We need the band that closes the nose of a small camera drone between its lower tray and its roof shell, 50,000 a year. Measure from the centre plane, y aft and z up. The tray's top is at z 44.8 and its underside at 43.5; the roof's edge is at z 51 as far back as y -84, then rises to 52.825 at y -72.7. The outside must run flush with the roof, whose plan has corners at (0, -93.6), (±26.3, -89.2) and (±40.4, -75.6), rounded 60, 20 and 3 mm, and lies 0.2 to 0.3 mm inside them here; the tray's edge lies 1.8 mm inside them. The lower shell's shoulders begin at y -72.4.

An 18 mm wide slot in the tray, which runs from the front edge back to a larger window at y -68, lets the camera unit in and must be closed afterwards. Two 2 mm screws at (±30, -75) come up through the tray into roof bosses that end at z 46.1. The nose takes the first knock in a crash.

The band is visible and gets hit first, so I mould it in PC, tinted through: tough, and no paint to chip. The face follows the roof's plan with a 0.6° draft and is 1.5 mm thick at the foot, thinning slightly upward. It stops 0.05 mm under the roof's edge, narrowing to 0.025 mm at the rear ends, and 0.1 to 0.4 mm short of the shoulders.

The two roof screws already pass this spot, so the strip needs none of its own. Two ears, 1.3 mm thick, fill the space between tray and roof bosses, and the screws clamp them through 2.3 mm holes.

A flat tongue, 17.7 mm wide and as thick as the tray, fills the slot with 0.15 mm at each side. The strip therefore pushes on from the front after the camera unit is in. Four shallow round dimples mark the corners of the face. They are 0.4 mm deep and would lock it in an upright draw, so a slide that draws forward moulds the outside.

CAD program (CadQuery, mm):

```python
"""Nose strip."""

import math
import cadquery as cq

WALL = 1.3
SIDE_DRAFT = 0.6
SHELL_CLEAR = 2.3
LOW_SEAM_Z = 24.2
HIGH_SEAM_Z = 55.2
NOSE_SEAM_Z = 51
FRONT_SEAT_Z = 44.8
TRAY_Z = FRONT_SEAT_Z - WALL
STRIP_END_Y = -72.4
SEAM = [(-140, NOSE_SEAM_Z), (-84, NOSE_SEAM_Z), (-58, HIGH_SEAM_Z), (0, HIGH_SEAM_Z), (5, LOW_SEAM_Z)]  # y, z
FLANK = [(32, 22, 12), (27.6, 33, 12)]
UPPER_PLAN = [(0, -93.6, 60), (26.3, -89.2, 20), (40.4, -75.6, 3), (43.9, -55, 50), (44.8, -21, 2), (32, 0), *FLANK, (27.6, 80)]
NOSE_EYES, NOSE_EYE_Z, NOSE_EYE_BALL = [(26.3, -95.1), (41, -83.9)], 48, 7  # centres (x, y), height and radius of the balls that cut the round dimples near the strip's corners
SHELL_SCREWS = [(30, -75, TRAY_Z, 2 * WALL), (35.5, -61, 46.6, 1.4), (32.5, 61.8, 18.6, 1.4)]  # x, y, z of the head's seat, grip
GIMBAL_WINDOW, GIMBAL_SLOT = [(13, -68, 2), (13, -49.3, 2)], 9  # the finished gimbal slides in by the slot, which the nose strip closes


def tan(degrees):
    return math.tan(math.radians(degrees))


def both(half):
    """A whole outline from its half at +x."""
    return [*half, *((-c[0], *c[1:]) for c in reversed(half) if c[0])]


def pairs(spots):
    return [(side * s[0], *s[1:]) for s in spots for side in (1, -1)]


def outline(corners, z=0.0, inset=0.0):
    """The outline at height z, moved inward by inset, with its corners rounded."""
    points, ends, edges = [cq.Vector(c[0], c[1], z) for c in corners], [], []
    for i, corner in enumerate(corners):
        a, b = (points[i] - points[i - 1]).normalized(), (points[(i + 1) % len(points)] - points[i]).normalized()
        left_a, left_b, turn = cq.Vector(-a.y, a.x, 0), cq.Vector(-b.y, b.x, 0), math.atan2(a.cross(b).z, a.dot(b))
        tip, hand = points[i] + (left_a + left_b) * (inset / (1 + a.dot(b))), math.copysign(1, turn)
        if len(corner) < 3:
            ends.append((tip,))
            continue
        radius = max(corner[2] - hand * inset, 0.3)
        run = radius * math.tan(abs(turn) / 2)
        centre = tip - a * run + left_a * (hand * radius)
        ends.append((tip - a * run, centre + (tip - centre).normalized() * radius, tip + b * run))
    for here, there in zip(ends, ends[1:] + ends[:1]):
        edges += [cq.Edge.makeThreePointArc(*here)] if len(here) == 3 else []
        edges.append(cq.Edge.makeLine(here[-1], there[0]))
    return cq.Wire.assembleEdges(edges)


def drafted(corners, z0, z1, inset, draft):
    """An extrusion from z0 that narrows toward z1; with a negative draft it widens."""
    top_inset = inset + abs(z1 - z0) * tan(draft)
    return cq.Workplane(obj=cq.Solid.makeLoft([outline(corners, z0, inset), outline(corners, z1, top_inset)], True))


def plate(corners, z0, z1, inset=0.0):
    return cq.Workplane(obj=cq.Solid.extrudeLinear(outline(corners, z0, inset), [], cq.Vector(0, 0, z1 - z0)))


def along_x(points, x0=-100.0, x1=100.0):
    """A profile of (y, z), drawn from x0 to x1."""
    return cq.Workplane("YZ", origin=(x0, 0, 0)).polyline(points).close().extrude(x1 - x0)


def gimbal_slot(inset=0.0):
    y0, y1 = -100 + inset, GIMBAL_WINDOW[0][1] + 0.1 - inset
    return (
        cq.Workplane("XY", origin=(0, (y0 + y1) / 2, TRAY_Z - 1))
        .rect(2 * (GIMBAL_SLOT - inset), y1 - y0)
        .extrude(WALL + 2)
    )


strip = (
    drafted(both(UPPER_PLAN), TRAY_Z, 56, 0.2, SIDE_DRAFT)
    .cut(drafted(both(UPPER_PLAN), TRAY_Z, 56, 1.7, -SIDE_DRAFT))
    .intersect(along_x([(y, z - 0.05) for y, z in SEAM[:2]] + [(STRIP_END_Y - 0.3, 52.8), (STRIP_END_Y - 0.1, TRAY_Z), (SEAM[0][0], TRAY_Z)]))
)

# ears for the two nose screws
x, y = SHELL_SCREWS[0][:2]
ear = (
    cq.Sketch()
    .push([(x + 1.5, y - 1.5)])
    .slot(4.2, 6, angle=-45)
    .reset()
    .push([(x + 3.2, y - 3.2)])
    .rect(4.4, 6, angle=-45)
    .reset()
    .push([(x, y)])
    .circle(SHELL_CLEAR / 2, mode="s")
    .reset()
    .clean()
)
ears = cq.Workplane("XY", origin=(0, 0, FRONT_SEAT_Z)).placeSketch(ear).extrude(WALL)
strip = strip.union(ears).union(ears.mirror("YZ"))

strip = strip.union(gimbal_slot(0.15).intersect(plate(both(UPPER_PLAN), TRAY_Z, FRONT_SEAT_Z, 1)))

ball = cq.Workplane("XY").sphere(NOSE_EYE_BALL).rotate((0, 0, 0), (0, 0, 1), -90)
for x, y in pairs(NOSE_EYES):
    strip = strip.cut(ball.translate((x, y, NOSE_EYE_Z)))

result = strip
```
